Gas leaves a boiler's valve sideways and must reach the burner's injector below and behind it. The datum is the floor of the socket in the injector's flange; x runs forward, y to the right and z up.

- Lower end: at the datum, pointing along x, in a socket 15.08 wide and 7 deep.
- Upper end: on the valve's outlet face at x 48.2, y 40, z 150, pointing along y, inside a 5 mm flange with the same bore. Both flanges are steel.
- Four studs at y ±44 and z ±12 reach x 18. Their nuts need a spanner.
- Keep within y 107 and x 89.
- Flow: 0.37 l/s of natural gas at 10.4 mbar, with little loss.
- The pipe may carry the valve alone: 20 N at y 0, and a 50 N push on its knob at y -24.
- 3,000 a year.

Loss and stiffness both ask for a fair bore. In 15 x 1.5 tube the bore is 12, and 0.37 l/s moves at 3.3 m/s. Its velocity pressure is about 4 Pa, against 1,040 Pa at the jet.

The route goes out to y 93, down, back to the centre and then rearward: three right-angle bends. All have a 30 mm radius, twice the diameter, so one bending tool makes them. The lower cross leg runs at x 48.2, and its back is 23 mm in front of the stud ends, which leaves room for a spanner.

The vertical leg takes the worst bending: 20 x 93 + 50 x 117 = 7,700 N mm. On a section modulus of 196 mm³ that is 39 MPa, far below the yield of S235. Straight ends of 23 and 18 mm fit the flanges before any bend starts. After brazing, the pipe is zinc plated.

The part in CadQuery (millimetres):

```python
"""Manifold pipe.

The origin is the middle of its upper end, on the valve's outlet face: x 48.2, y 40, z 150 from the datum.
The axes point the same way.
"""

import cadquery as cq

FACE = 390
FRONT_PLATE = ((126, 176), (198, 216), 22, 8, 30, 4, 2)
PLATE_T = FRONT_PLATE[-1]
PLATE_X = FACE + FRONT_PLATE[3] + PLATE_T  # outer face of the raised centre
BURNER_Z = 190
MANIFOLD_FLANGE = (106, 40, 20)
SOCKET = 7
MANIFOLD_X = PLATE_X + 0.8
PIPE_D = 15
PIPE_WALL = 1.5
PIPE_R = 30
PIPE_Y = 93
VALVE_X = 462
VALVE_Z = 340
VALVE_HALF = 40
MANIFOLD_PATH = [(VALVE_X, VALVE_HALF, VALVE_Z), (VALVE_X, PIPE_Y, VALVE_Z), (VALVE_X, PIPE_Y, BURNER_Z),
                 (VALVE_X, 0, BURNER_Z), (MANIFOLD_X + MANIFOLD_FLANGE[2] - SOCKET, 0, BURNER_Z)]
path = MANIFOLD_PATH
d = PIPE_D
wall = PIPE_WALL
radius = PIPE_R

points = [cq.Vector(*p) - cq.Vector(*path[0]) for p in path]
edges = []
start = points[0]
for corner, after in zip(points[1:], points[2:]):
    # right-angle bend: the arc meets each leg one radius from the corner
    along = (corner - start).normalized()
    bend_start = corner - along * radius
    bend_end = corner + (after - corner).normalized() * radius
    edges.append(cq.Edge.makeLine(start, bend_start))
    edges.append(cq.Edge.makeTangentArc(bend_start, along, bend_end))
    start = bend_end
edges.append(cq.Edge.makeLine(start, points[-1]))
line = cq.Wire.assembleEdges(edges)

result = cq.Workplane("XZ").circle(d / 2).circle(d / 2 - wall).sweep(line)
```
